Design the first reduction step of a toy robot's body drive, on the motor's side. It must give 40 to 1 in one step and must not run backward when the motor is off.

The driven gear is acetal, with 40 straight teeth of module 0.5, 3 mm wide. Its axis crosses the motor's at a right angle, 12.5 mm away and 9.7 mm ahead of the motor's front face. The motor's shaft is 2 mm across, knurled, and sticks out 9.5 mm; round it a bearing boss stands 1.6 mm proud of the face.

The motor runs at about 7,700 rpm for 2.2 s at a time. The load at the gear's teeth is about 2 N in normal use, and 4.5 N when the drive's clutch slips. Grease is allowed. Volume is 50,000 a year.

Forty to 1 on a 40-tooth gear means a worm with a single start. The gear's pitch radius is 10 mm, so the 12.5 mm between the axes leaves a pitch diameter of 5 mm. The lead is π × 0.5 = 1.57 mm and the lead angle atan(1.57 / 15.7) = 5.7°. It holds as long as friction stays above about 0.1. Dry polyamide on acetal has about 0.2, but grease can bring it down to 0.05, and then the load could turn the worm. So this mesh stays dry.

I choose polyamide because the gear is acetal, and unlike plastics slide better on each other. The surface speed is π × 5 × 128 = 2 m/s, which I accept for runs of 2.2 s.

The thread is thinned by 0.2 mm, since it must run in straight teeth that don't follow its slope. The worm is 11 mm long, to reach past the gear's centre line. Its 1.95 mm bore presses on the shaft, with 0.9 mm of wall under the thread. The injection mould parts along the axis; the 20° flanks let the halves draw, except within about 15° of the parting line. There the thread's slope undercuts one flank in each half by 0.03 to 0.05 mm, so the steel is cut straight along the draw; the thread grows thicker by as much, which the 0.2 mm of thinning takes up. A pin forms the bore.

The model, in CadQuery:

```python
"""Worm."""

import math
import cadquery as cq

MODULE = 0.5
SHAFT_BORE = 1.95
WORM_D = 5
WORM_LENGTH = 11


LEAD = math.pi * MODULE


def make_worm():
    """One right-hand start, thinned to run in straight teeth. z = 0 is the end toward the motor, 1.9 mm ahead of its front face."""
    root, tip = WORM_D / 2 - 1.25 * MODULE, WORM_D / 2 + MODULE
    inner, outer = (LEAD / 4 + 0.1 + (r - WORM_D / 2) * math.tan(math.radians(20)) for r in (root, tip + 0.1))
    turns = round(WORM_LENGTH / LEAD) + 1
    helix = cq.Wire.makeHelix(LEAD, turns * LEAD, WORM_D / 2)
    gap = (
        cq.Workplane("XZ")
        .polyline([(root, -inner), (tip + 0.1, -outer), (tip + 0.1, outer), (root, inner)])
        .close()
        .sweep(cq.Workplane(obj=helix), isFrenet=True, clean=False)
        .translate((0, 0, -LEAD / 2))
    )
    return (
        cq.Workplane("XY")
        .circle(tip)
        .circle(SHAFT_BORE / 2)
        .extrude(WORM_LENGTH)
        .rotate((0, 0, 0), (0, 0, 1), 100)
        .cut(gap, clean=False)
    )


result = make_worm()
```
